This ring sits still in the housing of a self-aligning roller bearing and carries two rows of 18 barrel rollers. Distances count from the bearing's centre, on the axis at mid-width.

- Housing: bore 100 H7, shoulder 91 mm across, fillets up to 1.5 mm. Width 25 mm.
- Rollers: 12 mm across, profile radius 45 mm. Resting on the inner ring, they reach 46.56 mm from the centre, along lines 8 degrees either side of the middle plane. Their flanks span 3 to 13 degrees.
- Radial clearance: 0.08 mm in total.
- The rollers must be able to tilt 1.5 degrees about the centre, any way.
- With the bearing swung open, rollers hang up to 0.43 mm beyond their running surface and must be led back in.
- Grease arrives from a housing port at mid-width, at any angle, and must get between the rows.
- Load: up to 17 kN from one roller.
- 60,000 a year.

Rollers that tilt about one point need a raceway that is a sphere about that point. Its radius is 46.56 mm plus half the 0.08 mm clearance, so 46.6 mm.

A roller load of 17 kN calls for hardened 100Cr6. The ring is forged, turned, drilled soft, hardened, then ground on its faces, outside and sphere.

A groove 4.2 mm wide and 0.8 mm deep takes grease from the port at any angle to three 2 mm holes. The wall is 3.4 mm in the middle and 2.6 mm under the groove. The holes end 1 mm from the middle plane. At 1.5 degrees of tilt the roller flanks come within 1.2 mm of it, which leaves them about 0.2 mm clear. With 3 mm holes the rollers would run about 0.3 mm over the holes' edges.

A 0.6 mm chamfer at each mouth reaches 0.58 mm beyond the sphere, enough to gather the hanging rollers. The outer corners are 1.5 mm, equal to the largest housing fillet. This leaves 3 mm of flat face against the shoulder.

The part in OpenSCAD (millimetres):

```openscad
// Outer ring.

$fn = 96;
RING_FN = 360;
ARC_STEPS = 32;

OUTSIDE = 100;
WIDTH = 25;
OUTER_CORNER = 1.5;
MOUTH_CHAMFER = 0.6;  // gathers the hanging rollers when the bearing is swung shut
SPHERE_R = 46.6;  // outer raceway
GROOVE_WIDTH = 4.2;  // lubricating groove
GROOVE_FLOOR = 3.2;
GROOVE_DEPTH = 0.8;
OIL_HOLE = 2;  // stays clear of the roller flanks at 1.5 degrees of tilt
OIL_HOLES = 3;
ROLLER_D = 12;
CLEARANCE = 0.08;  // radial, ISO 5753-1 class C3, set by choosing the rollers' size group
HALF = WIDTH / 2;
ROLLER_R = SPHERE_R - CLEARANCE / 4 - ROLLER_D / 2;

// [r, z] on the sphere.
function outer_race(z) = [sqrt(SPHERE_R^2 - z^2), z];

// Points of an arc from angle a0 to a1.
function arc(centre, radius, a0, a1) = [
    for (i = [0:ARC_STEPS])
        let (a = a0 + (a1 - a0) * i / ARC_STEPS)
        centre + radius * [cos(a), sin(a)]
];

r = OUTSIDE / 2;
floor_r = r - GROOVE_DEPTH;
mouth_r = outer_race(HALF)[0] + MOUTH_CHAMFER;
// the chamfer's other leg runs along the raceway
race_angle = asin(HALF / SPHERE_R) - MOUTH_CHAMFER / SPHERE_R * 180 / PI;

module ring() {
    corner_r = r - OUTER_CORNER;
    corner_z = HALF - OUTER_CORNER;
    rotate_extrude($fn = RING_FN)
        polygon(concat(
            [[mouth_r, -HALF]],
            arc([corner_r, -corner_z], OUTER_CORNER, -90, 0),
            [
                [r, -GROOVE_WIDTH / 2],
                [floor_r, -GROOVE_FLOOR / 2],
                [floor_r, GROOVE_FLOOR / 2],
                [r, GROOVE_WIDTH / 2]
            ],
            arc([corner_r, corner_z], OUTER_CORNER, 0, 90),
            [[mouth_r, HALF]],
            arc([0, 0], SPHERE_R, race_angle, -race_angle)
        ));
}

module oil_hole() {
    translate([ROLLER_R, 0, 0])
        rotate([0, 90, 0])
            cylinder(d = OIL_HOLE, h = r - ROLLER_R);
}

difference() {
    ring();
    for (i = [0:OIL_HOLES - 1])
        rotate([0, 0, i * 360 / OIL_HOLES])
            oil_hole();
}
```
